This shaft carries a robot's forearm and is turned by a belt inside the upper arm. Heights count from the upper arm's underside.
- Bearings: two of 10 x 19 x 5 mm, at heights 0 to 5 and 21 to 26. Their inner rings are drawn together from below by an M4 screw and washer; a 1 mm shim above the lower ring sets the preload.
- Belt: 3GT, 3 mm pitch, 6 mm wide, at heights 13 to 19; 18 teeth are needed.
- Case round the belt: 10 mm inside radius.
- Forearm: a slit clamp with an 8 mm bore, from height 27 to 36.
- Worst load: 114 N upward at 140 mm from the axis, if the forearm is blocked. Torque 0.32 N m.
- Keep it light; it moves with the arm.
- 300 a year.

The blocked forearm settles the material. It bends the 8 mm spigot with 114 x 140 = 16 000 N mm, which is 32 x 16 000 / (π x 7.98³) = 320 MPa. Aluminium 7075-T6 yields near 500 MPa; 6061-T6 would bend.

The teeth are cut on the shaft itself, because a separate pulley would need a hub inside a 16.4 mm diameter. A 19 mm flange below the belt clears the case by 0.5 mm.

The lower journal is 9.995 mm, so its ring slides as the screw sets the preload. The upper one is 10.005 mm and holds its ring against a collar. The shaft ends at height 0.4, inside the lower bearing, so the washer presses on the ring and not on the shaft.

It is turned from both ends, held by the finished lower journal for the second end and the grooves.

The model, in CadQuery:

```python
"""Elbow shaft. The small pulley is cut on it, between two bearings that stand back to back; the end screw preloads them through the lower shim."""

import math
import cadquery as cq

ARM_Z = 196
ELBOW_BEARING = (10, 19, 5, 12.9)
ELBOW_SHIM = 1
ELBOW_CAP_Z = 20
ELBOW_CAP_T = 6
BELT_PITCH = 3
BELT_TOOTH = 1.14
TOOTH_R, TIP_R = 0.85, 0.25                         # its teeth fill the pulleys' grooves, without backlash
SMALL_TEETH, PITCH_LINE = 18, 0.38                  # its pulley
SMALL_R = SMALL_TEETH * BELT_PITCH / (2 * math.pi) - PITCH_LINE
PULLEY_Z = 207.5
PULLEY_FLANGE = 1
PULLEY_W = 7
SMALL_FLANGE_R = 9.5
FORE_Z = 223
FORE_T = 9
POINT = 0.3                                         # a 118 degree drill point, in diameters


def polar(r, angle):
    return r * math.cos(math.radians(angle)), r * math.sin(math.radians(angle))


def spin(outside):
    """Revolves (diameter, z) points about z."""
    points = [(d / 2, z) for d, z in outside] + [(0, outside[-1][1]), (0, outside[0][1])]
    return cq.Workplane("XZ").polyline(points).close().revolve(360, (0, 0), (0, 1))


def pulley_groove(radius):
    """For the groove on the x axis: where the rounding of a tooth tip meets root and rim."""
    root, far, near = cq.Vector(radius - BELT_TOOTH + TOOTH_R, 0), radius - TIP_R, TOOTH_R + TIP_R
    x = (far ** 2 - near ** 2 + root.x ** 2) / (2 * root.x)
    tip = cq.Vector(x, math.sqrt(far ** 2 - x ** 2))
    return root + (tip - root) * (TOOTH_R / near), tip * (radius / far)


def grooved_pulley(radius, count, z):
    flank, rim = pulley_groove(radius)
    pitch, half = 360 / count, math.degrees(math.atan2(rim.y, rim.x))
    flank_r, flank_half = math.hypot(flank.x, flank.y), math.degrees(math.atan2(flank.y, flank.x))
    outline = cq.Workplane("XY", origin=(0, 0, z)).moveTo(*polar(flank_r, -flank_half))
    for a in (pitch * k for k in range(count)):
        outline = (
            outline
            .threePointArc(polar(radius - BELT_TOOTH, a), polar(flank_r, a + flank_half))
            .tangentArcPoint(polar(radius, a + half), relative=False)
            .threePointArc(polar(radius, a + pitch / 2), polar(radius, a + pitch - half))
            .tangentArcPoint(polar(flank_r, a + pitch - flank_half), relative=False)
        )
    return outline.close().extrude(PULLEY_W)


ELBOW_SLIP, ELBOW_PRESS, ELBOW_BORE = ELBOW_BEARING[0] - 0.005, ELBOW_BEARING[0] + 0.005, 8       # journals h5 below and k5 above; the forearm's bore
ELBOW_SPAN = ELBOW_CAP_Z + ELBOW_CAP_T - ELBOW_BEARING[2]
ELBOW_SEAT, ELBOW_PULLEY, ELBOW_STEP, ELBOW_L = ELBOW_BEARING[2] + ELBOW_SHIM, PULLEY_Z - ARM_Z, FORE_Z - ARM_Z - 0.3, FORE_Z + FORE_T - ARM_Z - 0.5
ELBOW_SHOULDER, ELBOW_COLLAR, ELBOW_SPIGOT = 12.5, 11.5, ELBOW_BORE - 0.02
ELBOW_END = 0.4
ELBOW_SHAPE = [(ELBOW_SLIP - 0.8, ELBOW_END), (ELBOW_SLIP, ELBOW_END + 0.4), (ELBOW_SLIP, ELBOW_SEAT), (ELBOW_SHOULDER, ELBOW_SEAT), (ELBOW_SHOULDER, ELBOW_PULLEY),
               (2 * SMALL_FLANGE_R, ELBOW_PULLEY), (2 * SMALL_FLANGE_R, ELBOW_PULLEY + PULLEY_FLANGE),
               (ELBOW_COLLAR, ELBOW_PULLEY + PULLEY_FLANGE), (ELBOW_COLLAR, ELBOW_SPAN), (ELBOW_PRESS, ELBOW_SPAN), (ELBOW_PRESS, ELBOW_STEP - 0.3), (ELBOW_PRESS - 0.6, ELBOW_STEP),
               (ELBOW_SPIGOT, ELBOW_STEP), (ELBOW_SPIGOT, ELBOW_L - 0.5), (ELBOW_SPIGOT - 1, ELBOW_L)]

# end screw: thread, then the deeper pilot drill with its point
TAP_D, TAP_PITCH, TAP_DEPTH = 4, 0.7, 8.2
TAP_CORE, TAP_DEEP = TAP_D - TAP_PITCH, TAP_DEPTH + 3 * TAP_PITCH
ELBOW_TAP = [(TAP_D, ELBOW_END), (TAP_D, ELBOW_END + TAP_DEPTH), (TAP_CORE, ELBOW_END + TAP_DEPTH),
             (TAP_CORE, ELBOW_END + TAP_DEEP), (0, ELBOW_END + TAP_DEEP + POINT * TAP_CORE)]


def spin_hole(side):
    """Revolves (diameter, z) points that end on the axis."""
    points = [(0, side[0][1])] + [(d / 2, z) for d, z in side]
    return cq.Workplane("XZ").polyline(points).close().revolve(360, (0, 0), (0, 1))


result = (
    spin(ELBOW_SHAPE)
    .union(grooved_pulley(SMALL_R, SMALL_TEETH, ELBOW_PULLEY + PULLEY_FLANGE))
    .cut(spin_hole(ELBOW_TAP))
)
```
